At the elbow of a painting robot a purged, dust-tight box carries the forearm and shelters the three wrist motors, 200 a year. With the elbow's axis along y and the forearm's along x, their crossing as zero, the box takes a hollow shaft's flange (150 × 18 mm, eight M10 on 122 mm) whose inner face lies at y = −116, while the upper arm turns past at y = −136; at x = 192 it meets a plate with eight M8 screws at z ±95 and y −90, −16, 40 and 88, one M5 at y −110 and 8 mm dowels at z ±95, y 12, and at x = −150 a lid with six M6. The motors, 60 mm square and 200 mm long, enter with that plate, centred at y 68.8, z 0 and y 7.3, z ±52, cables enter through the shaft, and the forearm is driven with up to 1,200 Nm.

Three joint faces round a hollow room suit a casting with one core. At 200 a year I sand cast it in A356, heat treat it to T6 because it hangs on the arm's end, and mill three sides.

The front mouth is 172 × 206 mm. The motors reach 82 mm from the centre in z and 99 in y, so they pass with about 4 mm to spare while already bolted to their plate.

The walls are 7 to 8 mm, but metal gathers where threads need it: 26 mm behind the shaft's flange and at the front, 18 mm at the lid. The M10 threads are 18.5 mm deep for that reason, as aluminium needs more length than steel.

The flange sits in a recess 150 mm wide, in a boss that ends at y = −134, 2 mm clear of the arm. A 60 mm hole behind it lets the cables in.

The model, in build123d:

```python
"""Elbow housing."""

import functools
import math
from bisect import bisect
from itertools import accumulate
from build123d import *

SUB, MEET = Mode.SUBTRACT, Mode.INTERSECT
UP, DOWN = (Align.CENTER, Align.CENTER, Align.MIN), (Align.CENTER, Align.CENTER, Align.MAX)
OVER, SIDE, AHEAD = Rot(180, 0, 0), Rot(90, 0, 0), Rot(0, 90, 0)  # z turned down, toward -y, toward +x


def sin(degrees):
    return math.sin(math.radians(degrees))


def cos(degrees):
    return math.cos(math.radians(degrees))


def tan(degrees):
    return math.tan(math.radians(degrees))


def polar(radius, degrees):
    return radius * cos(degrees), radius * sin(degrees)


def circle(pcd, angles):
    return [polar(pcd / 2, a) for a in angles]


def spaced(count, start=0.0):
    return [start + k * 360 / count for k in range(count)]


def corners(length, width):
    return [(x * length / 2, y * width / 2) for x in (-1, 1) for y in (-1, 1)]


DRAFT = 1.3
PITCH = {3: 0.5, 4: 0.7, 5: 0.8, 6: 1, 8: 1.25, 10: 1.5, 12: 1.75, 16: 2}
DOWEL_SLOT = 2  # a slot that takes the second dowel of a pair is this much longer than wide
ELBOW_ROWS = [(-150, 112, -114, 114, 6, 6), (-90, 120, -119, 119, 6, 6), (122, 126, -125, 125, 7, 7), (160, 119, -122, 122, 8, 8), (192, 110, -120, 120, 9, 9)]
ELBOW_CREASE, ELBOW_PAD, ELBOW_PAD_X = 2, (48, 62, 3), -55  # the row at which its nose begins; half length, half width and height of the pad on its +z side
ELBOW_REAR, ELBOW_FRONT, ELBOW_WALL, ELBOW_BOSS, ELBOW_BOSS_D = -150, 192, 8, 134, 226
ELBOW_FLANGE, ELBOW_FLANGE_T, ELBOW_BOLTS = 150, 18, circle(122, spaced(8, 22.5))
LID_BOLTS = corners(176, 176) + [(-99, 0), (99, 0)]
ELBOW_MOUTH, LID_MOUTH = (172, 206, 14), (180, 190, 44)
ROOT_BOLTS, PLATE_BOLTS, EDGE_BOLTS = [(z, y) for z in (-95, 95) for y in (-16, 40, 88)], [(-95, -90), (95, -90)], [(0, -110)]
ROOT_DOWELS, ROOT_DOWEL = [(-95, 12), (95, 12)], (8, 12)  # through forearm, fitting plate and elbow
LID_FACE = Pos(ELBOW_REAR, 0, 0) * AHEAD * OVER


def at(points, z=0.0, frame=Location(), down=False):
    """Places on the face at z of a frame; their z points out of the material."""
    return [frame * Pos(x, y, z) * (OVER if down else Location()) for x, y in points]


def disc(d, z0, z1, points=((0, 0),), frame=Location(), mode=Mode.ADD):
    with Locations(*at(points, z0, frame)):
        Cylinder(d / 2, z1 - z0, align=UP, mode=mode)


def bore(d, z0, z1, points=((0, 0),), frame=Location()):
    disc(d, z0, z1, points, frame, SUB)


def boss(d0, d1, z0, z1, points=((0, 0),), frame=Location(), mode=Mode.ADD):
    """A drafted boss, d0 across at z0 and d1 at z1."""
    with Locations(*at(points, z0, frame, z1 < z0)):
        Cone(d0 / 2, d1 / 2, abs(z1 - z0), align=UP, mode=mode)


def block(x0, x1, y0, y1, z0, z1, frame=Location(), mode=Mode.ADD):
    with Locations(frame * Pos(x0, y0, z0)):
        Box(x1 - x0, y1 - y0, z1 - z0, align=Align.MIN, mode=mode)


def drill(places, d, depth, above=0.0):
    with Locations(*[p * Pos(0, 0, above) for p in places]):
        Cylinder(d / 2, depth + above, align=DOWN, mode=SUB)


def tap(places, m, depth):
    """A blind thread, drilled three pitches deeper."""
    drill(places, m, depth)
    drill(places, round(m - PITCH[m] + 0.01, 1), depth + 3 * PITCH[m])


def outline(points, frame=Location()):
    return frame * Face(Wire.make_polygon([Vector(*p) for p in points]))


def rounded(length, width, radius, frame=Location()):
    face = outline([(x * length / 2, y * width / 2) for x, y in ((-1, -1), (1, -1), (1, 1), (-1, 1))])
    return frame * blunt(face, radius)


def section(place, half, near, far, near_n, far_n, draft=0.0):
    """The outline across z: from near to far in y, widest at y = 0 and drafted from there. Fullness 2 is an ellipse, 6 nearly square."""
    edges = []
    for reach, power in ((far, far_n), (near, near_n)):
        turns = [k * math.pi / 400 for k in range(401)]
        fine = [Vector(half * math.copysign(abs(math.cos(t)) ** (2 / power), math.cos(t)), reach * abs(math.sin(t)) ** (2 / power) * (0 < k < 400), place) for k, t in enumerate(turns)]
        fine = [Vector(p.X * (1 - abs(p.Y) * tan(draft) / half), p.Y, p.Z) for p in fine]
        way = [0, *accumulate((b - a).length for a, b in zip(fine, fine[1:]))]
        spots = [(bisect(way, s := way[-1] * k / 16) - 1, s) for k in range(1, 16)]
        points = [fine[0], *(fine[i] + (fine[i + 1] - fine[i]) * ((s - way[i]) / (way[i + 1] - way[i])) for i, s in spots), fine[-1]]
        ends = [Vector(-tan(draft), math.copysign(1, side * reach)) * way[-1] / 16 for side in (1, -1)]
        edges.append(Edge.make_spline(points, ends, parameters=list(range(17)), scale=False))
    return Wire(edges)


def even(rows, count):
    """Rows at even steps, on curves that pass through the given ones and never overshoot them."""
    steps = [math.hypot(b[0] - a[0], max(abs(v - u) for u, v in zip(a[1:4], b[1:4]))) for a, b in zip(rows, rows[1:])]
    rates = [[(v - u) / h for u, v in zip(a, b)] for a, b, h in zip(rows, rows[1:], steps)]
    slopes = [rates[0], *([2 * p * q / (p + q) if p * q > 0 else 0 for p, q in zip(a, b)] for a, b in zip(rates, rates[1:])), rates[-1]]
    out = []
    for i in range(count):
        s, k = i * sum(steps) / (count - 1), 0
        while k < len(steps) - 1 and s > steps[k]:
            s, k = s - steps[k], k + 1
        t, h = s / steps[k], steps[k]
        out.append([(1 + 2 * t) * (1 - t) ** 2 * a + t * (1 - t) ** 2 * h * p + t * t * (3 - 2 * t) * b + t * t * (t - 1) * h * q for a, b, p, q in zip(rows[k], rows[k + 1], slopes[k], slopes[k + 1])])
    return out


def skin(rows, wall=0.0, count=12, draft=DRAFT):
    """A smooth body along z through rows; with a wall, the room inside it."""
    pairs = [(rows[max(k - 1, 0)], rows[min(k + 1, len(rows) - 1)]) for k in range(len(rows))]
    leans = [math.atan2(b[1] - a[1], b[0] - a[0]) for a, b in pairs]
    inner = [(r[0] + wall * math.sin(t), r[1] - wall * math.cos(t), r[2] + wall, r[3] - wall * (1 + abs(math.sin(t)) / 4), *r[4:]) for r, t in zip(rows, leans)]
    return Solid.make_loft([section(*r, draft) for r in even(inner, count)])


def blunt(face, radius):
    return face.fillet_2d(radius, face.vertices())


def rise(face, height, mode=Mode.ADD):
    """Extrudes a level face upward."""
    extrude(face, height, dir=(0, 0, 1), mode=mode)


def dowel_slot(pair, d, frame=Location()):
    return rounded(d + DOWEL_SLOT, d, d / 2 - 0.01, frame * Pos(*pair[1]))


def dowel_seats(pair, d, depth, z, frame=Location()):
    """Seats from z upward for a pair of dowels that lies along x: a hole for the first, and for the second a slot that points at it."""
    bore(d, z, z + depth, pair[:1], frame)
    extrude(dowel_slot(pair, d, frame * Pos(0, 0, z)), depth, dir=Plane(frame).z_dir, mode=SUB)


def elbow_skin():
    return [AHEAD * skin(rows) for rows in (ELBOW_ROWS[:ELBOW_CREASE + 1], ELBOW_ROWS[ELBOW_CREASE:])]


def elbow_pad():
    length, width, height = ELBOW_PAD
    with BuildPart() as p:
        rise(Pos(ELBOW_PAD_X, 0) * Face(section(ELBOW_ROWS[0][1], length, -width, width, 5, 5, DRAFT)), 20)
        add(Pos(0, 0, height) * elbow_skin()[0], mode=MEET)
    return p.part


@functools.cache
def elbow_body():
    with BuildPart() as p:
        add(elbow_skin())
        add(elbow_pad())
        boss(ELBOW_BOSS_D + 4, ELBOW_BOSS_D, 70, ELBOW_BOSS, frame=SIDE)
        loft([rounded(22 + grow, 14 + grow, 2, SIDE * Rot(0, 0, 45) * Pos(ELBOW_BOSS_D / 2, 0, z)) for grow, z in ((4, 104), (0, ELBOW_BOSS - 1))])  # calibration lug
    return p.part


@functools.cache
def elbow_room():
    with BuildPart() as p:
        add(AHEAD * skin(ELBOW_ROWS, ELBOW_WALL))
        block(ELBOW_REAR + 18, ELBOW_FRONT - 26, -200, 200, -200, 200, mode=MEET)
        boss(156, 190, ELBOW_BOSS - ELBOW_FLANGE_T - 26, 120, frame=SIDE, mode=SUB)
        extrude(rounded(*ELBOW_MOUTH, Pos(ELBOW_FRONT - 28, 0, 0) * AHEAD), 32)
        extrude(rounded(*LID_MOUTH, LID_FACE * Pos(0, 0, -20)), 24)
    return p.part


with BuildPart() as p:
    add(elbow_body())
    add(elbow_room(), mode=SUB)
    bore(ELBOW_FLANGE, ELBOW_BOSS - ELBOW_FLANGE_T, ELBOW_BOSS, frame=SIDE)
    bore(60, 80, ELBOW_BOSS, frame=SIDE)
    tap(at(ELBOW_BOLTS, ELBOW_BOSS - ELBOW_FLANGE_T, SIDE), 10, 18.5)
    tap(at(ROOT_BOLTS + PLATE_BOLTS, ELBOW_FRONT, AHEAD), 8, 17.5)
    tap(at(EDGE_BOLTS, ELBOW_FRONT, AHEAD), 5, 14)
    dowel_seats(ROOT_DOWELS, *ROOT_DOWEL, ELBOW_FRONT - ROOT_DOWEL[1], AHEAD)
    tap(at(LID_BOLTS, 0, LID_FACE), 6, 12)

result = p.part
```
